This is the lower half of a pool cleaner's dry box, used 5 m deep (0.05 MPa) in chlorinated water at 5 to 45 °C. Datum: x from the centre plane, y from the front axle, z from the floor.

- A flat lid closes it at z 130.
- Drive gear motor: 36 mm across, 111 long, shaft face at x −112, axis at y 22.3, z 99.6. It is put in from the −x side. A carrier screwed to its face, 40.8 mm across and 3 mm thick, has four slots in its rim, 4.2 mm wide, that take the torque. A cap with a 41 mm spigot and a 2.5 mm O-ring seats at x −124.5, with screws 29 mm either side.
- Pump motor: 63 mm across, hangs from the lid at x 0, y 72, down to z 32, and sheds 22 W.
- Board: 54 × 96, holes 44 × 86, centre x 66, y 53, underside z 86.
- Desiccant bag: 47 × 12, 43.5 high, stands on the floor at x −70, y 84.5.
- Three chassis posts, tops at z 124.5: (−55, −15), (50, −15), (−122, 92).
- Stay above z 22 and outside a 45 mm radius about y −22, z 38.

40,000 a year.

Glass-filled polypropylene hardly takes up water, so the sealing faces keep their size. Walls are 3.5 mm. The floor is the largest flat wall under pressure, so four ribs, 9 mm deep, run under it, two on each side of the well.

The room is only as deep as the gear motor and board need, with its floor at z 77. The pump motor gets its own round well, 65.8 mm across at its mouth, wetted outside. The gap, 1.4 mm at the top and 0.9 mm at the motor's foot, takes thermal filler, and 22 W through the wall costs about 27 K.

A flange, 8.5 mm wide and 5.5 mm thick, carries a groove of 4.4 × 2.7 mm for a 3.5 mm cord. It has four screw bosses and notches for ten spring clips, which spread the closing force. Three ears stand on the chassis posts.

A slide forms the neck for the drive. Its 18° lead-in squeezes the cap's O-ring gradually into a 2 mm deep gland. The lower front edge is bevelled to clear the brush vault.

The part in FreeCAD (millimetres):

```python
"""Motor housing."""

import math
import FreeCAD as App
import Part
from FreeCAD import Vector

DRAFT = 1
FIT_DRAFT = 0.6  # on bores, journals, ribs and teeth
SCREW_PILOT = 3.1
SCREW_CLEAR = 4.5
BOSS_D = 8
SMALL_PILOT = 2.3
SMALL_BOSS_D = 6.2
ROUND, RIB_ROUND = 1.3, 0.7  # inside corners: the larger under the flange and round the well's root, the smaller at the screw bosses, in the cord's groove and on the room's floor
SIDES = (-1, 1)
TRACK_PITCH = 9.4
FRONT_TEETH = 42
BELT_OUT = 2
TREAD_H = 4
FRONT_R = FRONT_TEETH * TRACK_PITCH / (2 * math.pi)
FRONT_Z = FRONT_R + BELT_OUT + TREAD_H
MODULE = 2
RING_TEETH = 50
PINION_TEETH = 12
GEAR_CENTRES = MODULE * (RING_TEETH - PINION_TEETH) / 2
DRIVE_ANGLE = 54  # of the drive's axis about the front axle, up from rearward
DRIVE_Y = GEAR_CENTRES * math.cos(math.radians(DRIVE_ANGLE))
DRIVE_Z = FRONT_Z + GEAR_CENTRES * math.sin(math.radians(DRIVE_ANGLE))
UNIT_WALL, UNIT_Z, UNIT_FLOOR, UNIT_FLANGE, UNIT_FLANGE_T = 3.5, 130, 77, 8.5, 5.5
UNIT_ROOM = [(-108, -1, 5), (96, -1, 12), (96, 107, 12), (-108, 107, 12)]
CORD_AT = 4.2
GROOVE_W = 4.4
GROOVE_D = 2.7
UNIT_SCREWS = [(-100, -12), (101.5, -6.5), (101.5, 112.5), (-113.5, 112.5)]
UNIT_FEET = [(-55, -15), (50, -15), (-122, 92)]
NECK_CLIP_Y = 42  # a clip beside the drive's neck keeps that corner of the lid down on its O-ring
UNIT_CLIPS = {(0, -1, 0): (-77, -33, 15, 72), (0, 1, 0): (-58, -5, 48), (1, 0, 0): (53,), (-1, 0, 0): (NECK_CLIP_Y, 71)}  # the way each side faces: places along it
FLOOR_RIBS = (-85, -58, 56, 80)
MOTOR_X = -112
MOTOR_D = 36
CARRIER_D, CARRIER_T, NECK_L, CAP_SCREW_R = 41, 3, 12.5, 29  # for the drive's neck, down to LEAD_ANGLE: z = 0 is the gear motor's face, and z runs out along its shaft
GLAND_Z = 6.6
GLAND_D = 2
LEAD_IN = 2.3
LEAD_ANGLE = 18
PUMP_Y = 72
PUMP_D = 63
WELL_Z = 30.5
BOARD_AT = (66, 53, 86)
BOARD_HOLES = (22, 43)
BAG_POCKET = (-94, 78, -46, 91)
CLIPS = [(out, along) for out, places in UNIT_CLIPS.items() for along in places]
CLIP_L, CLIP_NOSE = 18, 2.6  # a spring clip's length, and how far from the flange's edge its jaws press


def slope(angle):
    return math.tan(math.radians(angle))


def rect(u0, v0, u1, v1, radius=0):
    return [(u0, v0, radius), (u1, v0, radius), (u1, v1, radius), (u0, v1, radius)]


def outline(corners, inset=0, z=0):
    """The edges of a closed sketch through corners (u, v, radius), drawn in by inset."""
    points, count = [Vector(c[0], c[1], z) for c in corners], len(corners)
    hand = 1 if sum(a.cross(b).z for a, b in zip(points, points[1:] + points[:1])) > 0 else -1
    ways = [(points[(k + 1) % count] - points[k]).normalize() for k in range(count)]
    edges, ends = [], []
    for k, corner in enumerate(corners):
        before, after = ways[k - 1], ways[k]
        turn = before.cross(after).z
        point = points[k] + (after - before) * (inset * hand / turn)
        radius = corner[2] if len(corner) > 2 else 0
        if radius:
            radius = max(radius - inset * (hand if turn > 0 else -hand), 0.2)
        half = math.acos(before.dot(after)) / 2
        middle = point + (after - before).normalize() * (radius / math.cos(half) - radius)
        reach = radius * math.tan(half)
        ends.append((point - before * reach, middle if radius else None, point + after * reach))
    for k, (start, middle, end) in enumerate(ends):
        if middle is not None:
            edges.append(Part.Arc(start, middle, end).toShape())
        edges.append(Part.LineSegment(end, ends[(k + 1) % count][0]).toShape())
    return edges


def between(low, high):
    """The flat or conical face that joins an edge of one sketch to its twin in the next."""
    a, b = [vertex.Point for vertex in low.Vertexes]
    d, c = [vertex.Point for vertex in high.Vertexes]
    if isinstance(low.Curve, Part.Circle):
        angle = math.degrees(low.LastParameter - low.FirstParameter)
        return Part.makeLine(a, d).revolve(low.Curve.Center, low.Curve.Axis, angle)
    return Part.Face(Part.makePolygon([a, b, c, d, a]))


def pad(corners, z0, z1, draft=DRAFT, inset=0, plane=App.Placement()):
    """A sketch extruded from z0 to z1, narrowing by the draft."""
    low = outline(corners, inset, z0)
    high = outline(corners, inset + abs(z1 - z0) * slope(draft), z1)
    sides = [between(*pair) for pair in zip(low, high)]
    shell = Part.makeShell([Part.Face(Part.Wire(low)), *sides, Part.Face(Part.Wire(high))])
    shell.sewShape()
    return Part.makeSolid(shell).transformed(plane.toMatrix())


def spun(profile, u=0, v=0, plane=App.Placement(), seam=0):
    """A profile of (radius, height), with a third size where the corner is rounded, revolved about the plane's normal through (u, v)."""
    sketch = Part.Face(Part.Wire(outline(profile)))
    sketch.rotate(Vector(0, 0, 0), Vector(1, 0, 0), 90)
    if seam:
        sketch.rotate(Vector(0, 0, 0), Vector(0, 0, 1), seam)
    solid = sketch.revolve(Vector(0, 0, 0), Vector(0, 0, 1), 360)
    return solid.translated(Vector(u, v, 0)).transformed(plane.toMatrix())


def peg(u, v, d, z0, z1, draft=FIT_DRAFT, plane=App.Placement(), seam=0):
    """A round boss or hole, d across at z0, narrowing by the draft toward z1."""
    return spun([(0, z0), (d / 2, z0), (d / 2 - abs(z1 - z0) * slope(draft), z1), (0, z1)], u, v, plane, seam)


def boss(u, v, d, z0, z1, radius=ROUND, sunk=1):
    """A peg whose root blends into the flat wall at z0; its foot is sunk in that wall."""
    r, foot, back = d / 2, d / 2 + radius + 0.05, z0 + (sunk if z1 < z0 else -sunk)
    return spun([(0, back), (foot + sunk * slope(FIT_DRAFT), back), (foot, z0), (r, z0, radius), (r - abs(z1 - z0) * slope(FIT_DRAFT), z1), (0, z1)], u, v)


def rib(a, b, thick, z0, z1, draft=FIT_DRAFT, plane=App.Placement()):
    """A drafted rib from a to b, thick at its root z0."""
    along = Vector(b[0] - a[0], b[1] - a[1], 0).normalize()
    side = Vector(-along.y, along.x, 0) * (thick / 2)
    return pad([(p[0] + s * side.x, p[1] + s * side.y) for p, s in ((a, -1), (b, -1), (b, 1), (a, 1))], z0, z1, draft, plane=plane)


def joined(shape, *tools):
    return shape.multiFuse(list(tools)).removeSplitter().Solids[0]


def less(shape, *tools):
    return shape.cut(list(tools)).removeSplitter().Solids[0]


def creases(shape, where, inside=True):
    """The sharp inside (or outside) edges of a shape whose middles lie where asked."""
    found = []
    for edge in shape.Edges:
        if edge.Degenerated:
            continue
        point = edge.valueAt(edge.getParameterByLength(edge.Length / 2))
        if not where(point):
            continue
        normals = [face.normalAt(*face.Surface.parameter(point)) for face in shape.ancestorsOfType(edge, Part.Face)]
        if len(normals) == 2 and normals[0].getAngle(normals[1]) > math.radians(30):
            # behind one face and in front of the other there is material only at an inside edge
            beside = point + (normals[1] - normals[0]) * 0.01
            if shape.isInside(beside, 1e-6, False) == inside:
                found.append(edge)
    return found


def level(*heights):
    """Where creases lie at one of these heights."""
    return lambda point: any(abs(point.z - z) < 1e-3 for z in heights)


def blended(shape, radius, where, inside=True):
    return shape.makeFillet(radius, creases(shape, where, inside)).Solids[0]


def sideways(corners, half=250):
    """A side view (y, z) carried right across the robot."""
    points = [Vector(-half, y, z) for y, z in corners]
    return Part.Face(Part.makePolygon(points + points[:1])).extrude(Vector(2 * half, 0, 0))


def pilot(u, v, mouth, end, d=SCREW_PILOT, plane=App.Placement()):
    """The hole for a thread-forming screw."""
    return peg(u, v, d + 0.1, mouth, end, 0.55, plane)


def turned(shape, count):
    """A circular pattern about z."""
    return [shape.rotated(Vector(0, 0, 0), Vector(0, 0, 1), 360 * k / count) for k in range(count)]


def drive_plane():
    """On the gear motor's face; z runs out along its shaft, x rearward."""
    return App.Placement(Vector(MOTOR_X, DRIVE_Y, DRIVE_Z), App.Rotation(Vector(0, 1, 0), Vector(0, 0, -1), Vector(-1, 0, 0), "ZXY"))


def unit_body(wall):
    """The housing's outside (wall = UNIT_WALL) or its room (0), with the pump motor's well."""
    low, radius, cut = UNIT_FLOOR - wall, UNIT_WALL / 2 + wall, 8.5 + wall / 2
    foot = UNIT_ROOM[0][1] + (UNIT_Z - low) * slope(FIT_DRAFT) - wall + cut
    tub = blended(pad(UNIT_ROOM, UNIT_Z, low, FIT_DRAFT, -wall), radius, level(low), inside=False)
    bevel = sideways([(foot + 1, low - 1), (foot - 20, low + 20), (foot - 20, low - 1)])  # it clears the vault over the front brush
    if wall:
        well = boss(0, PUMP_Y, PUMP_D + 2.8 + 2 * wall, low, WELL_Z - wall, sunk=radius)
    else:
        well = peg(0, PUMP_Y, PUMP_D + 2.8, low + 2, WELL_Z)
    return [less(tub, bevel), blended(well, radius, level(WELL_Z - wall), inside=False)]


def unit_flange(z0, z1):
    """The flange of the housing, with an ear at each screw."""
    ears = []
    for x, y in UNIT_SCREWS:
        inward = (-round(x / 200), 1 if y < 0 else -1)
        ears.append(rib((x, y), (x + 6 * inward[0], y + 6 * inward[1]), BOSS_D + 1.6, z0, z1, DRAFT))
        ears.append(peg(x, y, BOSS_D + 2, z0, z1, DRAFT, seam=math.degrees(math.atan2(inward[1], inward[0]))))
    return [pad(UNIT_ROOM, z0, z1, inset=-UNIT_FLANGE), *ears]


def neck_bore():
    """The seat of carrier and cap. Its mouth is wider than the O-ring on the cap, and both edges of the lead-in are rounded."""
    r, land = CARRIER_D / 2, CARRIER_D / 2 + GLAND_D + 0.04
    mouth = land + LEAD_IN * slope(LEAD_ANGLE)
    bore = spun([(0, -6), (MOTOR_D / 2 + 0.4, -6), (MOTOR_D / 2 + 0.5, 0), (r + 0.05, 0), (r + 0.12, GLAND_Z), (r + GLAND_D, GLAND_Z, 0.3),
                 (land, NECK_L - LEAD_IN, 1), (mouth, NECK_L, 0.3), (mouth + 0.5, NECK_L), (mouth + 0.5, NECK_L + 1), (0, NECK_L + 1)])
    bore = less(bore, *turned(pad(rect(-2, r - 1.8, 2, r + 1), 0, CARRIER_T), 4))  # keys for the carrier
    return bore.transformed(drive_plane().toMatrix())


def clip_place(out, along):
    (x0, y0, _), _, (x1, y1, _), _ = UNIT_ROOM
    edge = Vector(along, y1 if out[1] > 0 else y0, 0) if out[1] else Vector(x1 if out[0] > 0 else x0, along, 0)
    up, out = Vector(0, 0, 1), Vector(*out)
    return App.Placement(edge + out * UNIT_FLANGE + up * (UNIT_Z + (UNIT_WALL - UNIT_FLANGE_T) / 2), App.Rotation(up.cross(out), up, out, "ZXY"))


def clip_seats():
    """The notches in the housing's flange that the clips' jaws drop into."""
    face = (UNIT_FLANGE_T + UNIT_WALL) / 2
    notch = [(-face - 0.3, 1.6 - CLIP_NOSE), (0.5 - face, -CLIP_NOSE), (-face - 0.3, -1.6 - CLIP_NOSE)]
    step = [(-face - 0.3, 0.5), (0.6 - face, 0.5), *notch[1:]]  # over the neck it runs out to the edge, the way the slide draws
    seats = []
    for clip in CLIPS:
        seat = sideways(step if clip == ((-1, 0, 0), NECK_CLIP_Y) else notch, CLIP_L / 2 + 0.4)
        seats.append(seat.transformed(clip_place(*clip).toMatrix()))
    return seats


def make_motor_housing():
    plane, under_flange = drive_plane(), UNIT_Z - UNIT_FLANGE_T
    housing = joined(*unit_body(UNIT_WALL))
    housing = joined(housing, *unit_flange(UNIT_Z, under_flange))
    housing = blended(housing, ROUND, level(under_flange))
    housing = joined(housing, *[boss(x, y, BOSS_D + 0.2, under_flange, UNIT_Z - 13, RIB_ROUND) for x, y in UNIT_SCREWS])
    housing = joined(housing, *[pad(rect(x - 10, y - 6, x + 10, y + 10, 4) if y < 0 else rect(x - 6, y - 10, x + 10, y + 10, 4), UNIT_Z, under_flange)
                                for x, y in UNIT_FEET])
    housing = joined(housing, *[rib((x, 30), (x, 103), 2.4, UNIT_FLOOR - 1, UNIT_FLOOR - UNIT_WALL - 9) for x in FLOOR_RIBS])
    housing = blended(housing, UNIT_WALL / 4, level(UNIT_FLOOR - UNIT_WALL))

    housing = less(housing, peg(0, 0, CARRIER_D + 11.8, 6, -0.4, plane=plane))  # the flange keeps clear of the neck
    housing = joined(housing, peg(0, 0, CARRIER_D + 8.4, -6, NECK_L, plane=plane))
    housing = joined(housing, *[peg(s * CAP_SCREW_R, 0, BOSS_D, -1, NECK_L, plane=plane, seam=90 + 90 * s) for s in SIDES],
                     rib((-CAP_SCREW_R, 0), (CAP_SCREW_R, 0), 3, -1, NECK_L, plane=plane))
    housing = less(housing, *unit_body(0), neck_bore())

    groove = less(pad(UNIT_ROOM, UNIT_Z, UNIT_Z - GROOVE_D, inset=-CORD_AT - GROOVE_W / 2),
                  pad(UNIT_ROOM, UNIT_Z - GROOVE_D, UNIT_Z, inset=GROOVE_W / 2 - CORD_AT))
    housing = less(housing, blended(groove, RIB_ROUND, level(UNIT_Z - GROOVE_D), inside=False))

    x, y, z = BOARD_AT
    stands = [(x + i * BOARD_HOLES[0], y + j * BOARD_HOLES[1]) for i in SIDES for j in SIDES]
    housing = joined(housing, *[peg(*at, SMALL_BOSS_D, UNIT_FLOOR - 0.5, z) for at in stands])
    housing = joined(housing, rib((-40, DRIVE_Y - 10), (-40, DRIVE_Y + 10), 2.4, UNIT_FLOOR - 0.5, DRIVE_Z - MOTOR_D / 2 - 0.8))  # it catches the gear motor in a knock
    housing = joined(housing, less(pad(rect(*BAG_POCKET, 3), UNIT_FLOOR - 0.5, UNIT_FLOOR + 22, FIT_DRAFT, inset=-2.4),
                                   pad(rect(*BAG_POCKET, 3), UNIT_FLOOR + 22, UNIT_FLOOR - 0.5, FIT_DRAFT)))
    housing = blended(housing, RIB_ROUND, lambda p: UNIT_FLOOR - 0.1 < p.z < UNIT_FLOOR + 10 and p.x > UNIT_ROOM[0][0] + 1)

    holes = [pilot(*at, z, z - 9, SMALL_PILOT) for at in stands] + [pilot(x, y, UNIT_Z, UNIT_Z - 13) for x, y in UNIT_SCREWS]
    holes += [peg(x, y, SCREW_CLEAR, UNIT_Z, under_flange) for x, y in UNIT_FEET]
    holes += [pilot(s * CAP_SCREW_R, 0, NECK_L, -1, plane=plane) for s in SIDES]
    return less(housing, *holes, *clip_seats())


result = make_motor_housing()
Part.show(result)
```
